Each swinging track arm of our robot turns on a fixed aluminium boss. We need the running surface between the two. Measure from the hull's outer face. The boss is 140 mm in diameter from 5 to 67 mm; its first 5 mm are only 132, to leave room for the weld.

The arm brings two PTFE-lined bushes, 145 bore and 20 long, at 6 to 26 and 46 to 66 mm. A rubber wiper with a free bore of 144 sits at 2 to 6 mm, and its lip needs a surface too. With the robot's weight on one end, the outer bush carries 5.2 kN. The arm swings at about 10 degrees a second, in rain and grit. There are four bosses on a robot and 100 robots a year; I'd like one piece for all places, so 800.

Grit and water reach this surface, so it is stainless steel 304, turned from tube and passivated. Bare aluminium would wear under the bushes and the wiper.

The outside is 144.88, which leaves 0.12 mm in the bushes. The bore is 139.92, a press fit of 0.08 on the boss. That stretches the ring by at most 0.08 / 140 × 193,000 = 110 MPa, well below yield. Even if the sleeve took up all of it, about 0.04 mm of running play would remain.

The length of 26 mm comes from the inner place. There the sleeve starts at the hull's face, bridges the weld's recess, and carries both the wiper and the bush up to 26 mm. The same ring covers the outer bush from 40 to 66 mm. Pressure is low: 5,200 / (145 × 20) = 1.8 MPa. Chamfers of 0.5 mm on all edges lead it onto the boss and into the bushes.

CAD program (CadQuery, mm):

```python
"""Journal sleeve."""

import cadquery as cq

LEAD = 0.5


def sleeve_of(bore, d, z0, z1, lead=LEAD):
    """A plain ring."""
    return (
        cq.Workplane("XY", origin=(0, 0, z0))
        .circle(d / 2)
        .circle(bore / 2)
        .extrude(z1 - z0)
        .edges("%CIRCLE")
        .chamfer(lead)
    )


DRUM_D = 140
DRUM_RUN = 150
DRUM_BUSH = (145, DRUM_RUN, 20)

result = sleeve_of(DRUM_D - 0.08, DRUM_BUSH[0] - 0.12, 0, 26)
```
